Design the roof and sides of an air hood for an engine bay's aluminium lid. Air passes through an opening in the lid up to 300 mm wide and 140 mm long, and rain must not follow it.

Take the opening's middle as datum. A closing sheet stands 73 mm behind it. An upright screen stands 94 mm in front. Both are 1.5 mm aluminium and will be welded inside your part. The screen's slots cover a field 380 mm wide, from 18 to 116 mm above the lid, with 21,000 mm² of open area. The hood must not throttle that.

It sees weather, sun and engine air at about 85 °C. It carries no load beyond knocks from branches. Two go on each machine, one for intake and one for outlet, so 40 a year.

A channel with its legs down gives roof and sides in one piece with two bends. I cut it from 1.5 mm 5052-H32, which folds well and welds to the aluminium lid. The inside bend radius is 3 mm.

It is 400 mm wide and 125 mm high outside. The 380 mm slot field then fits between the legs with 8.5 mm at each side. The inside section is 397 × 123.5 mm, or 49,000 mm², more than twice the slots' area, so the screen sets the flow.

The length is 220 mm. The rear edge lies just behind the closing sheet, and the roof runs 48 mm past the screen. Rain up to 24 degrees off vertical therefore misses even the lowest slot. Wind-driven rain can still reach the screen.

Both ends stay open, since separate sheets close them.

CAD program (CadQuery, mm):

```python
"""Vent hood. Its mouth faces +y.

The origin lies on the roof's outer face at mid-length: 125 above the lid, and 34 in front of the middle of the lid's opening.
"""

import cadquery as cq

LID_BEND_R = 3
VENT_HOOD_W = 400
VENT_HOOD_L = 220
VENT_HOOD_H = 125
VENT_HOOD_T = 1.5

inside = (
    cq.Workplane("XY", origin=(0, 0, -VENT_HOOD_H))
    .box(VENT_HOOD_W - 2 * VENT_HOOD_T, VENT_HOOD_L, VENT_HOOD_H - VENT_HOOD_T, centered=(True, True, False))
    .edges("|Y and >Z")
    .fillet(LID_BEND_R)
)

hood = (
    cq.Workplane("XY", origin=(0, 0, -VENT_HOOD_H))
    .box(VENT_HOOD_W, VENT_HOOD_L, VENT_HOOD_H, centered=(True, True, False))
    .edges("|Y and >Z")
    .fillet(LID_BEND_R + VENT_HOOD_T)
    .cut(inside)
)

result = hood
```
